- Job: join the backs of two holding magnets in a camera's base, so that more of their field goes down into the steel that the camera stands on.
- Magnets: Ø10 mm discs, centres 26 mm apart, top faces level. Those faces are the datum.
- Midway between them a brass tripod insert, Ø8 mm from the datum plane up and narrower at its top, rises to 3.45 mm above it. Just below the plane it has a Ø10 mm flange, whose top is level with the magnets'.
- Overhead, the plugs of a live circuit board come down to 0.8 mm above the datum. Nothing may short against them.
- No load but the magnets' own pull; dry indoor air.
- Quantity: 200,000 a year.

Only 0.8 mm is free under the plugs, so the plate is 0.6 mm thick. It is blanked from DC01, a soft steel that carries flux well, and electrocoated with 0.02 mm of epoxy as insulation. With a coat on each face, 0.16 mm stays open; a thick powder coat could close the gap.

The outline is a slot of 37 × 11 mm, which covers each magnet with 0.5 mm to spare. A plain strip would lose most of its section at the insert. I therefore swell it to a 19.4 mm circle round an 8.4 mm hole: two arms of 5.5 mm keep the full 11 mm. The inner corners have 1 mm radii.

The magnets must be fitted with opposite poles up, one north and one south. With like poles up, no flux would cross from one to the other, and the plate would hardly add to the pull.

The thickness is a compromise. 11 × 0.6 mm at 1.8 T carries only 12 µWb, less than the magnets can supply, so the plate saturates. The pull has to be tested.

The model, in build123d:

```python
"""Flux plate. It keeps its section round the tripod insert, and lies close under the circuit board's plugs."""

from build123d import *

MAGNET_X = 13
FLUX_PLATE, FLUX_HOLE_D = (37, 11, 0.6), 8.4

with BuildPart() as plate:
    with BuildSketch() as outline:
        SlotOverall(*FLUX_PLATE[:2])
        Circle((FLUX_HOLE_D + FLUX_PLATE[1]) / 2)
        fillet(outline.vertices().filter_by(lambda corner: 1 < abs(corner.X) < MAGNET_X - 1), 1)
        Circle(FLUX_HOLE_D / 2, mode=Mode.SUBTRACT)
    extrude(amount=FLUX_PLATE[2])

result = plate.part
```
